A 71 g diaphragm pump must be held in a plastic housing without passing its buzz to the walls, and must stay put when the parcel is dropped. The pump's head is a block 40 mm long and 24.3 mm square; its front face carries the motor and two nozzles, and its rear face is free. Two bosses for 2.9 mm screws stand 55 mm apart, evenly beyond the head's two ends, 19 mm forward of its rear face. They end 7.5 mm above the housing's floor, on which the mount may rest. Brass spacers, 4.5 mm across and 3 mm high, and 7 mm washers are used under the screws. Make 20,000 a year.

EPDM rubber does the gripping and the damping in one piece. It forms a closed band, 18.5 mm wide, that slides onto the head from the free rear face and stops short of the motor and nozzles.

The opening is 39.2 x 23.5 mm, 0.4 mm tight on each side, so the band grips without a clamp in use, but not in a drop. Its wall is 2.4 mm before stretching, and rubber lies between the pump and the floor.

Stretched by 2.6%, rubber of about 3.5 MPa pulls with 4 N round a plain band and presses with 32 N in all on the head's four sides. At a friction of 0.7 that holds 22 N, while a drop at 100 times gravity pulls the pump with 70 N, so it would slide forward or back in the band. The band therefore has a groove all round, 3 mm wide and 1.3 mm deep, 10 mm forward of the head's rear face and clear of the ears, for a 2.5 x 200 mm cable tie. Pulled to 50 N, the tie alone holds 280 N. It lies on 1.1 mm of rubber and is about 1.1 mm thick itself, so it stays 0.2 mm inside the groove and off the floor. It is fitted before the pump goes into the housing, with its lock on top.

An ear at each end rests on a boss. The ears are 3.5 mm thick and the spacers 3 mm, so tightening the screw squeezes the rubber by 0.5 mm and then stops on brass. No screw touches the pump. The mould parts at the ears, and a slide forms the opening.

CAD program (build123d, mm):

```python
"""Pump sleeve. +z is up and -y is forward. The origin is on the head's rear face, half way up its +x end; the head runs from there to x = -40."""

from build123d import *

CUT = Mode.SUBTRACT
WALL = 2.5
UNDERSIDE = 2
FLOOR = UNDERSIDE + WALL
PUMP_SQUARE = 24.3
PUMP_H = 40
SLEEVE_T, SLEEVE_SPAN, EAR_AT, EAR_W, EAR_T, EAR_Z = 2, (5, 23.5), 19, 8.6, 3.5, 12
SLEEVE_GRIP, SPACER = 0.4, (3.2, 4.5, 3)  # the sleeve is this much tight on each side; the screws tighten on spacers in its ears
TIE_AT, TIE_GROOVE = 10, (3, 1.3)  # a 2.5 mm cable tie holds the pump in a drop: its place forward of the head's rear face; its groove's width and depth
PUMP_X, PUMP_Y, PUMP_Z = -16, 52, FLOOR + SLEEVE_T + PUMP_SQUARE / 2
EARS = [(PUMP_X + 7.5, PUMP_Y - EAR_AT), (PUMP_X - PUMP_H - 7.5, PUMP_Y - EAR_AT)]

middle, length = -sum(SLEEVE_SPAN) / 2, SLEEVE_SPAN[1] - SLEEVE_SPAN[0]
with BuildPart() as sleeve:
    with Locations((-PUMP_H / 2, middle, 0)):
        Box(PUMP_H + 2 * SLEEVE_T, length, PUMP_SQUARE + 2 * SLEEVE_T)
    fillet(sleeve.edges().filter_by(Axis.Y), SLEEVE_T)
    with BuildSketch(Plane((-PUMP_H / 2, -EAR_AT, EAR_Z - PUMP_Z))):
        SlotCenterToCenter(EARS[0][0] - EARS[1][0], EAR_W)
        with GridLocations(EARS[0][0] - EARS[1][0], 0, 2, 1):
            Circle(SPACER[1] / 2, mode=CUT)
    extrude(amount=EAR_T)
    with Locations((-PUMP_H / 2, middle, 0)):
        Box(PUMP_H - 2 * SLEEVE_GRIP, length, PUMP_SQUARE - 2 * SLEEVE_GRIP, mode=CUT)
    left = SLEEVE_T - TIE_GROOVE[1]  # from the head's nominal size to the groove's floor
    with BuildSketch(Plane.XZ.offset(TIE_AT)):
        with Locations((-PUMP_H / 2, 0)):
            Rectangle(PUMP_H + 2 * SLEEVE_T + 1, PUMP_SQUARE + 2 * SLEEVE_T + 1)
            RectangleRounded(PUMP_H + 2 * left, PUMP_SQUARE + 2 * left, left, mode=CUT)
    extrude(amount=TIE_GROOVE[0] / 2, both=True, mode=CUT)

result = sleeve.part
```
